Two waterproof servos sit side by side in a flooded tail cone and need a common mounting; one is required. Use the vehicle's centre line as datum, y sideways.

Each servo has a flat front face 34 mm high, from y 3 to 49 on its own side, with M4 threads 9 mm deep at y 13 and 39. The tail cone offers two pads, 18 mm high, with M5 inserts at y 97 on each side. Pads, servo faces and all threads lie in one plane and at one height. Each servo works a link 52 mm off centre that pushes or pulls with up to 110 N, or 165 N for a moment if it jams, fore and aft, about 27 mm above that height. The mounting goes in from ahead through a round opening of 219 mm. Sea water; it must come out again for service.

All faces lie in one plane, so a flat plate does the job. I cut it by laser from 3 mm stainless 316 and passivate it.

The links set the thickness. At the outer servo screws, 58 mm from the mounting screw, 110 N gives 6.4 N m. Less its hole, the 3 mm strip has a modulus of 44 mm³, so it sees about 144 MPa; a jam takes it to about 216 MPa, which is about the yield of annealed 316, so a hard jam may bend it slightly. At 2 mm, 110 N alone would give about 325 MPa, far beyond yield.

The links also pull above the plate's middle and twist it, so I keep the full 34 mm height of the servo faces from end to end. The plate is 212 mm long, with 6 mm corner radii that let it pass the round opening with almost 3 mm to spare. Holes are 5.5 mm for the two M5 screws and 4.5 mm for the four M4.

CAD program (CadQuery, mm):

```python
"""Servo plate, drawn flat about the centre line: X here is the vehicle's sideways y, Y is up, and Z runs aft to the servo faces at 3."""

import cadquery as cq

PORT, STARBOARD = -1, 1
SIDES = (PORT, STARBOARD)
SERVO_PLATE_T = 3
SERVO_LUG_Y = 97
SERVO_SCREWS = (13, 39)
CLEAR = {3: 3.4, 4: 4.5, 5: 5.5, 6: 6.6, 8: 9, 10: 11}

plate = (
    cq.Workplane("XY")
    .rect(2 * SERVO_LUG_Y + 18, 34)
    .extrude(SERVO_PLATE_T)
    .edges("|Z")
    .fillet(6)
)
plate = (
    plate.faces(">Z")
    .workplane(origin=(0, 0, SERVO_PLATE_T))
    .pushPoints([(side * SERVO_LUG_Y, 0) for side in SIDES])
    .hole(CLEAR[5])
)
plate = (
    plate.faces(">Z")
    .workplane(origin=(0, 0, SERVO_PLATE_T))
    .pushPoints([(side * y, 0) for side in SIDES for y in SERVO_SCREWS])
    .hole(CLEAR[4])
)

result = plate
```
